A leaning strut props the portal of a belt printer, and this foot ties its lower end to the far base rail. Take as datum the point on the rail's top, over its middle, level with where the strut's axis would meet that top. The rail is 40 mm wide, with M3 nut slots 10 mm either side of the middle. The strut is 20 x 20 mm, its axis 10 mm outboard of the middle, and it leans 14° rearward as it rises. Its end is centred 7.2 mm up and 1.8 mm behind the datum; 4.5 mm up its axis from there, its inboard face has an M3 thread.

The strut pushes with 10 N in use and pulls with up to 37 N when someone lifts the machine. A plate on the rail ends 25 mm behind the datum and a bearing block starts 20.5 mm ahead. Room temperature; ten a year.

The foot has to hold a slanted square bar in both directions, in 45 mm of rail. At room temperature and 37 N, printed PLA is enough.

The socket is 20.3 mm wide, 0.3 mm over the strut, and cut at the same 14°. Play would let the portal rock, so an M3 cross screw goes through the solid inboard half and draws the strut against the socket's inner wall. That screw also takes the lifting pull.

Two M3 screws hold the foot, one in each slot and at opposite ends. They pass through 4 mm flanges that leave their heads open to a driver. The walls before and behind the strut are at least 2.4 mm thick. A 3 mm skirt hangs 14 mm down the rail's outer side and squares the foot to the rail.

It prints on that outer side, with support, so the layers lie along the plane in which the strut leans.

CAD program (CadQuery, mm):

```python
"""Far strut foot."""

import cadquery as cq

CLEAR = {2: 2.4, 3: 3.4, 4: 4.5, 5: 5.5}
GRID = 20
RAIL = 40
TRACK = 145  # middle of each rail and upright from the middle of the belt
SLOT_IN, SLOT_OUT = TRACK - GRID / 2, TRACK + GRID / 2
SKIRT_T = 3
FOOT_T = 4  # under the head of each M3 that holds a printed piece to a slot nut
TILT = 45
HEEL_X, HEEL_Z = -262, 32  # middle of the uprights' lower ends
UPRIGHT_L = 400
PORTAL = cq.Location((HEEL_X, 0, HEEL_Z), (0, 1, 0), TILT)
LEAN = 14
STRUT_UP = 125
STRUT_DOWN = 146
STRUT = (
    PORTAL
    * cq.Location((GRID / 2, 0, UPRIGHT_L), (0, 1, 0), -TILT - LEAN)
    * cq.Location((GRID / 2, 0, -STRUT_UP))
)
SOCKET_X0, SOCKET_X1, SOCKET_FLANGE, SOCKET_H, SOCKET_PLAY = 80.5, 123, 7.5, 15, 0.3
SOCKET_SCREWS = ((84.5, SLOT_OUT), (119, SLOT_IN))
SOCKET_PIN = 4.5  # cross screw above the strut's end


def block(x0, x1, y0, y1, z0, z1):
    return cq.Workplane(origin=(x0, y0, z0)).box(x1 - x0, y1 - y0, z1 - z0, centered=False)


def seen_from(frame, other, point):
    """A point of the other frame, in this frame's coordinates."""
    return (frame.inverse * other * cq.Location(point)).toTuple()[0]


SOCKET_AT = cq.Location((SOCKET_X0, 0, RAIL))
SOCKET_END = seen_from(SOCKET_AT, STRUT, (0, 0, -STRUT_DOWN))
SOCKET_CROSS = seen_from(SOCKET_AT, STRUT, (0, 0, SOCKET_PIN - STRUT_DOWN))


def make_near_strut_foot():
    """Stands on the rail's top, y = 0 over its middle, x = 0 at the foot's rear end, 24.5 behind the brief's datum; a cross screw draws the strut against the socket's inner wall."""
    wide, side, length = GRID + SOCKET_PLAY, -RAIL / 2, SOCKET_X1 - SOCKET_X0
    socket = (
        cq.Workplane()
        .box(wide, wide, 30, centered=(True, True, False))
        .rotate((0, 0, 0), (0, 1, 0), -LEAN)
        .translate((SOCKET_END[0], -wide / 2, SOCKET_END[2]))
    )
    cross = (
        cq.Workplane("XZ", origin=(SOCKET_CROSS[0], RAIL / 2, SOCKET_CROSS[2]))
        .circle(CLEAR[3] / 2)
        .extrude(GRID + 1)
    )
    screws = (
        cq.Workplane()
        .pushPoints([(x - SOCKET_X0, TRACK - y) for x, y in SOCKET_SCREWS])
        .circle(CLEAR[3] / 2)
        .extrude(FOOT_T)
    )
    return (
        block(0, length, side, RAIL / 2, 0, FOOT_T)
        .union(block(SOCKET_FLANGE, length - SOCKET_FLANGE, side, RAIL / 2, 0, SOCKET_H))
        .union(block(SOCKET_FLANGE, length - SOCKET_FLANGE, side - SKIRT_T, side, -14, SOCKET_H))
        .cut(socket)
        .cut(cross)
        .cut(screws)
    )


result = make_near_strut_foot().mirror("XZ")
```
